On the end of a toy's shoulder hub we need a part that backs the arm's friction spring and carries a lamp. Datum: the hub's end face and its axis.

The end is 10.8 mm across. It has a pilot for a 2.6 mm tapping screw in the middle, whose head is 4.9 mm across, and three slots, 2.85 mm wide and 2.3 mm deep, at 0°, 180° and 270°. The slots start 2.15 mm from the axis and run out to the edge. At 90° a groove for the lamp's wires, 4 mm wide, starts 2.5 mm from the axis, runs out to the edge and goes back along the hub. The spring is 13.6 mm outside, of 1.1 mm wire, and pushes outward with 24 N, or 70 N when a child pulls the arm. The arm turns about the hub and drags the spring with up to 0.075 N m.

The lamp is 3 mm, with a 3.8 mm flange and leads 2.5 mm apart. It sits at 90°, 4.5 mm out, with its flange 1.7 mm above the datum. Bosses of the turning arm leave 8.3 mm of radius. 200,000 a year.

The spring pushes this part off the hub, so it works as a small plate held at its centre by the screw's head. At 70 N the bending at the head's edge is 70 × (6.25 − 2.47) = 265 N mm, spread over 15.5 mm of circumference. At 2.2 mm thick that gives about 21 MPa, which nylon takes.

The disc is 15.4 mm across. It covers the whole spring and still clears the arm's bosses by 0.6 mm. Three keys, 2.7 mm wide and 2 mm high, enter the hub's slots, so friction can't unscrew it. With none at 90°, that side is free for the lamp.

There a 3.3 × 1.3 mm slot passes the leads, and a recess 0.5 mm deep seats the flange at 1.7 mm. The lamp stays with the hub, so its wires don't twist when the arm is posed. Keys and recess lie on opposite faces, and a plain two-part mould makes it.

The model, in build123d:

```python
"""Friction ring. Keyed and screwed to the hub's end: it backs the spring that holds the arm's pose, and it carries the lamp, so that no wire crosses the posed joint.
That joint has no stop: a forced arm slips until it meets the body, and the hub and the keys never carry more than the friction."""

import math
from build123d import *

DRAFT = 1
SCREW_CLEAR = 2.9
HUB_D = 14
JOURNAL_D = 11
KEY_W, KEY_H, KEY_ROOT = 2.7, 2, 2.4  # the friction ring's keys in the journal's end
POD_LED_D, POD_LED_R, POD_LED_SEAT = 3, 4.5, 1.7  # the lamp's diameter, its distance from the axis, and its flange's height over the hub's end
RING_T = 2.2


def polar(r, angle, at=(0, 0)):
    return (at[0] + r * math.cos(math.radians(angle)), at[1] + r * math.sin(math.radians(angle)))


def outline(plane, *polygons, radius=0):
    with BuildSketch(plane) as sketch:
        for points in polygons:
            Polygon(*points, align=None)
        if radius:
            fillet(sketch.vertices(), radius)
    return sketch.sketch


def oblong(plane, places, width, height, radius=0):
    with BuildSketch(plane) as sketch:
        with Locations(*places):
            RectangleRounded(width, height, radius) if radius else Rectangle(width, height)
    return sketch.sketch


def pins(plane, places, d, start, end, draft=DRAFT):
    """Round posts or holes square to a plane: d across at start, and wider toward end by the draft."""
    far = d / 2 + abs(end - start) * math.tan(math.radians(draft))
    seats = [Plane(plane.from_local_coords((*at, start)), plane.x_dir, plane.z_dir * math.copysign(1, end - start)) for at in places]
    return [Solid.make_cone(d / 2, far, abs(end - start), seat) if draft else Solid.make_cylinder(d / 2, abs(end - start), seat) for seat in seats]


def keyways(plane, angles, root, tip, width):
    """Oblongs that lie along rays from the origin."""
    return outline(plane, *[[polar(side * width / 2, angle + 90, polar(r, angle)) for r, side in ((root, -1), (tip, -1), (tip, 1), (root, 1))] for angle in angles])


KEY_ANGLES, LAMP_ANGLE = (0, 180, 270), 90  # in degrees from the x axis

lamp = [polar(POD_LED_R, LAMP_ANGLE)]
with BuildPart() as ring:
    with BuildSketch():
        Circle(HUB_D / 2 + 0.7)
        Circle(SCREW_CLEAR / 2, mode=Mode.SUBTRACT)
    extrude(amount=RING_T)
    extrude(keyways(Plane.XY, KEY_ANGLES, KEY_ROOT, JOURNAL_D / 2 - 0.2, KEY_W), amount=-KEY_H, taper=DRAFT)
    extrude(oblong(Plane.XY, lamp, POD_LED_D + 0.3, 1.3), amount=RING_T, mode=Mode.SUBTRACT)
    add(pins(Plane.XY, lamp, POD_LED_D + 0.95, POD_LED_SEAT, RING_T), mode=Mode.SUBTRACT)

result = ring.part
```
